A robot arm stands on a thick plate, which is screwed down onto two steel beams. Each screw needs a thread there that bears its pull.
- Beam: square steel tube, 40 mm outside with 4 mm walls. It can be bored through both walls, to a size that you choose.
- Screw: M8, entering from the top face and reaching 14 mm below it.
- The plate lies flat on the beam's top face, so nothing may stand above it.
- Load: the arm's brake stop of 280 N m on screws 160 mm apart gives about 900 N of pull a screw, on top of its tightening force of some 15 kN.
- The beam is painted afterwards.
- Four to a vehicle, 240 a year.

A thread cut in the 4 mm wall would hold about three turns of M8, and tightening would pull the wall up. So I put a solid plug through the whole beam: 40 mm long, flush with both faces and welded there. The screw then pulls on both walls.

It is turned from S235 bar, which welds to the tube without trouble. At 15.92 mm across it slides into a 16 mm bore and keeps 4 mm of steel around the thread. The thread is 18 mm deep, so the screw's 14 mm never reaches the end. It is blind, which leaves the lower end solid. A 0.4 mm chamfer at the lower end helps it into the second wall.

The upper end has a 2 mm chamfer, which makes room for the weld. With 0.4 mm, as at the lower end, the bead would stand above the beam and hold the plate off; ground flush, it would keep little more than 0.4 mm of depth. The bead fills the 2 mm and is ground flush with the beam. The thread is drilled and tapped only after that, since the weld comes within 2 mm of it. Underneath, a plain bead over the seam may stand proud.

The model, in build123d:

```python
"""Beam boss. Welded through a beam, so that the arm plate's screws pull on solid steel.
Heights count from the floor: the beam's top face is at z = 850."""

import math
from collections import namedtuple
from functools import cache
from build123d import *

ARM_Z = 870
PILOT = 0.04
TUBE = 40
ARM_PLATE = (125, 20)
BOSS_D = 16
BOSS_BEVEL = 2  # room for the upper weld, which is ground flush with the beam
PITCH = {1.6: 0.35, 2.5: 0.45, 3: 0.5, 4: 0.7, 5: 0.8, 6: 1, 8: 1.25, 10: 1.5}
TAP_DRILL = {1.6: 1.25, 2.5: 2.05, 3: 2.5, 4: 3.3, 5: 4.2, 6: 5, 8: 6.8, 10: 8.5}
DOWN = (0, 0, -1)
CUT = Mode.SUBTRACT
Drilling = namedtuple("Drilling", "at along d depth blind tap tap_depth sink bore seat ream pitch", defaults=(False, 0, 0, 0, 0, 0, False, 0))


def tapped(m, at, along, depth, blind=False):
    return Drilling(at, along, TAP_DRILL[m], depth + (3 * PITCH[m] if blind else 0), blind, m, depth)


def slope(angle):
    return math.tan(math.radians(angle))


def outline(points, plane=Plane.XY):
    """A sketch through corners (u, v) or (u, v, radius)."""
    spots = [Vector(*p[:2]) for p in points]
    runs = []
    for k, p in enumerate(points):
        here, r = spots[k], p[2] if len(p) > 2 else 0
        back, on = (spots[k - 1] - here).normalized(), (spots[(k + 1) % len(spots)] - here).normalized()
        half = math.radians(back.get_angle(on)) / 2
        runs.append([here + back * (r / math.tan(half)), here + (back + on).normalized() * (r / math.sin(half) - r), here + on * (r / math.tan(half))] if r else [here])
    with BuildSketch(plane) as sketch:
        with BuildLine():
            for run, following in zip(runs, runs[1:] + runs[:1]):
                if len(run) == 3:
                    ThreePointArc(*run)
                if (following[0] - run[-1]).length > 1e-6:
                    Line(run[-1], following[0])
        make_face()
    return sketch.sketch


def turned(profile, axis="Z", mode=Mode.ADD):
    """Revolves a half section of (radius, length[, corner radius]) about X or Z."""
    if axis == "X":
        revolve(outline([(p[1], p[0], *p[2:]) for p in profile]), Axis.X, mode=mode)
    else:
        revolve(outline(profile, Plane.XZ), Axis.Z, mode=mode)


def broken(profile, size=0.4):
    """A half section with a lead-in chamfer on each square outside corner."""
    area = sum(a[0] * b[1] - b[0] * a[1] for a, b in zip(profile, profile[1:] + profile[:1]))
    result = []
    for k, p in enumerate(profile):
        back, on = Vector(*profile[k - 1]) - Vector(*p), Vector(*profile[(k + 1) % len(profile)]) - Vector(*p)
        c = min(size, round(0.4 * min(back.length, on.length), 1))
        if p[0] > 0 and abs(back.dot(on)) < 1e-6 and on.cross(back).Z * area > 0:
            result += [(round(p[0] + c * way.X, 3), round(p[1] + c * way.Y, 3)) for way in (back.normalized(), on.normalized())]
        else:
            result.append(p)
    return result


@cache
def hole_shape(d, depth, blind, tap, tap_depth, sink, bore, seat):
    r, lead = (tap or d) / 2, -0.5
    mouth = [(sink / 2, lead), (sink / 2, 0), (r, sink / 2 - r)] if sink else [(bore / 2, lead), (bore / 2, seat), (r, seat)] if bore else [(r, lead)]
    floor = [(r, tap_depth), (d / 2, tap_depth), (d / 2, depth)] if tap and blind else [(r, depth)]
    with BuildPart() as part:
        turned([(0, lead), *mouth, *floor, (0, depth + (d / 2 / slope(59) if blind else 0))])
    return part.part


def drill(holes):
    add([hole_shape(*h[2:-2]).moved(Plane(h.at, z_dir=h.along).location) for h in holes], mode=CUT)


BEAM_TOP = ARM_Z - ARM_PLATE[1]


def beam_boss_profile():
    r = BOSS_D / 2 - PILOT
    return broken([(0, BEAM_TOP - TUBE), (r, BEAM_TOP - TUBE), (r, BEAM_TOP - BOSS_BEVEL), (r - BOSS_BEVEL, BEAM_TOP), (0, BEAM_TOP)])


def beam_boss_holes():
    """Drilled and tapped after the upper weld is ground flush."""
    return [tapped(8, (0, 0, BEAM_TOP), DOWN, 18, True)]


profile = beam_boss_profile()
holes = beam_boss_holes()

with BuildPart() as part:
    turned(profile)
    if holes:
        drill(holes)

result = part.part
```
